A generator's cables leave its round frame through a window on top, under a flat insulating plate. The plate touches the frame only along its middle, and a wedge-shaped gap opens toward either side. This part closes one of the two wedges.

- The frame's outer radius is 288 mm. The plate's underside lies 287 mm above the frame's axis.
- The plate measures 230 mm across the frame and 130 mm along it. The part must stay within that outline.
- The window is 210 mm across and 80 mm along, and must stay clear.
- Four M6 bolts hold the plate, 14 mm to either side of its middle and 53 mm fore and aft.
- No gap wider than 12 mm may remain, so that a finger can't reach the windings.
- It carries no load but shares the frame's vibration.
- Two per generator, 600 a year.

The wedge is open on three sides, so I fold one strip of 2 mm S235 into a shallow U. Its web stands across the outer end, 112 mm from the middle, and its two legs run inward 104 mm apart over the outside. That keeps it round the window and under the plate.

The lower edges of the legs are laser cut to the frame's curve. They stop 60 mm from the middle, well before the bolts. The slit there is 5.3 mm high and gets narrower inward, so a finger can't enter.

The strip is 19 mm deep. Under the web the frame has fallen away by 20.8 to 21.7 mm, so 1.8 to 2.7 mm stays open there, and the weld to the frame fills it.

The upper edge is straight and level with the plate's underside. The part is symmetrical, so the same piece turned round closes the other wedge. It is painted with the frame after welding.

The part in FreeCAD (millimetres):

```python
"""Lead skirt. The origin is the middle of the plate's underside, 287 mm above the frame's axis; x runs across the frame, y along it and z up."""

import FreeCAD as App
import Part
from FreeCAD import Vector

WALL_T = 2
FRAME_BORE = 560
FRAME_T = 8
FRAME_R = FRAME_BORE / 2 + FRAME_T
LEAD_WINDOW = (210, 80)
LEAD_SEAT = FRAME_R - 1


def bend_radius(t):
    return t if t < 6 else 1.5 * t


def rounded_block(x0, x1, y, depth, radius):
    """Block below z = 0, with its two upright edges at x1 rounded."""
    block = Part.makeBox(x1 - x0, 2 * y, depth, Vector(x0, -y, -depth))
    edges = [e for e in block.Edges
             if e.BoundBox.ZLength > depth / 2 and abs(e.CenterOfMass.x - x1) < 0.01]
    return block.makeFillet(radius, edges)


x, y, depth = LEAD_WINDOW[0] / 2 + 7, LEAD_WINDOW[1] / 2 + 12, 19
radius = bend_radius(WALL_T)
outside = rounded_block(60, x, y, depth, radius + WALL_T)
inside = rounded_block(59, x - WALL_T, y - WALL_T, depth, radius)
skirt = outside.cut(inside)
skirt = skirt.cut(Part.makeCylinder(FRAME_R, 2 * y + 2, Vector(0, -y - 1, -LEAD_SEAT), Vector(0, 1, 0)))

result = skirt.removeSplitter()
Part.show(result)
```
